Three electronic units of a low robot have to sit above two servo drives, in the space under its lift. Positions are in mm across the robot from its centre line, and up from the floor plate. The drives' flanges lie at 85 to 239 on both sides, and their leads rise to about 84 high. Outside the drives, moving lift parts begin at 263 to either side; between the drives, the lift's two tie rods move lengthwise at 42 to 62 on both sides, 15 to 52 high. The lift's underside comes down to 157. The units, in a row, are a computer (1.1 kg, 42 high, M4 holes 80 x 174, centred at +130), a relay board (M3 holes 98 x 130, at -62) and a safety controller (0.42 kg, 45 high, M4 holes 70 x 78, at -185). The floor plate can be tapped. 200 a year.

The units need a bridge over the drives. One strip of 2 mm aluminium 5052-H32, 116 mm wide, is laser cut and bent into a hat: two feet, two legs and a flat top. This alloy bends well at a 2 mm radius.

The legs' inner faces are 241 mm from the centre, 2 mm outside the drives' flanges. The feet end at 260 mm, 3 mm short of the lift's moving parts, and take four M5 screws. The top's underside is 87 mm up, just over the drives' leads. The computer on it reaches 131 mm and the safety controller 134 mm, which leaves 23 mm under the lowered lift for plugs and leads.

Sheet this thin holds no useful thread, so eight 5.4 mm holes take clinch nuts and four of 4.2 mm take standoffs for the board. The bare span is soft; the bolted cases stiffen most of it, and its sag should be checked.

CAD program (CadQuery, mm):

```python
"""Electronics tray. x runs along the robot from the wheels' axle, y across it from the centre line; z = 0 is the ground, 35 mm below the top of the floor plate."""

import cadquery as cq

CLEAR = {3: 3.4, 4: 4.5, 5: 5.5, 6: 6.6, 8: 9.0, 10: 11.0}  # ISO 273 medium
CLEARANCE, FLOOR_T = 25, 10
FLOOR = CLEARANCE + FLOOR_T
TRAY_X, TRAY_W, TRAY_HALF, TRAY_Z, TRAY_T, TRAY_FOOT = -118, 116, 243, 122, 2, 17
TRAY_TOP = TRAY_Z + TRAY_T
TRAY_SCREWS = (84, 2 * (TRAY_HALF + TRAY_FOOT - 7))
COMPUTER_Y = 130
COMPUTER_HOLES = (80, 174)
SAFETY_Y = -185
SAFETY_HOLES = (70, 78)
RELAY_BOARD_Y = -62
RELAY_BOARD_HOLES = (98, 130)
CLINCH_HOLE = 5.4
STANDOFF_HOLE = 4.2


def is_bend(edge):
    """A corner of the folded sheet, not an end of its feet."""
    return abs(edge.Center().y) < TRAY_HALF + 1


def is_inside(edge):
    """On the inner side of a bend."""
    return FLOOR + TRAY_T / 2 < edge.Center().z < TRAY_TOP - TRAY_T / 2


def above(y):
    """The plane of the tray's top, centred on a group of holes."""
    return cq.Workplane("XY", origin=(TRAY_X, y, TRAY_TOP))


inner = TRAY_HALF - TRAY_T
end = TRAY_HALF + TRAY_FOOT

# The edge view of a sheet, bent with an inside radius of its thickness
tray = (
    cq.Workplane("YZ", origin=(TRAY_X, 0, 0))
    .polyline([
        (-end, FLOOR),
        (-inner, FLOOR),
        (-inner, TRAY_Z),
        (inner, TRAY_Z),
        (inner, FLOOR),
        (end, FLOOR),
        (end, FLOOR + TRAY_T),
        (TRAY_HALF, FLOOR + TRAY_T),
        (TRAY_HALF, TRAY_TOP),
        (-TRAY_HALF, TRAY_TOP),
        (-TRAY_HALF, FLOOR + TRAY_T),
        (-end, FLOOR + TRAY_T),
    ])
    .close()
    .extrude(TRAY_W / 2, both=True)
)
tray = tray.edges("|X").filter(lambda e: is_bend(e) and is_inside(e)).fillet(TRAY_T)
tray = tray.edges("|X").filter(lambda e: is_bend(e) and not is_inside(e)).fillet(2 * TRAY_T)

tray = (
    tray
    .copyWorkplane(above(0)).rarray(*TRAY_SCREWS, 2, 2).hole(CLEAR[5])
    .copyWorkplane(above(COMPUTER_Y)).rarray(*COMPUTER_HOLES, 2, 2).hole(CLINCH_HOLE)
    .copyWorkplane(above(SAFETY_Y)).rarray(*SAFETY_HOLES, 2, 2).hole(CLINCH_HOLE)
    .copyWorkplane(above(RELAY_BOARD_Y)).rarray(*RELAY_BOARD_HOLES, 2, 2).hole(STANDOFF_HOLE)
)

result = tray
```
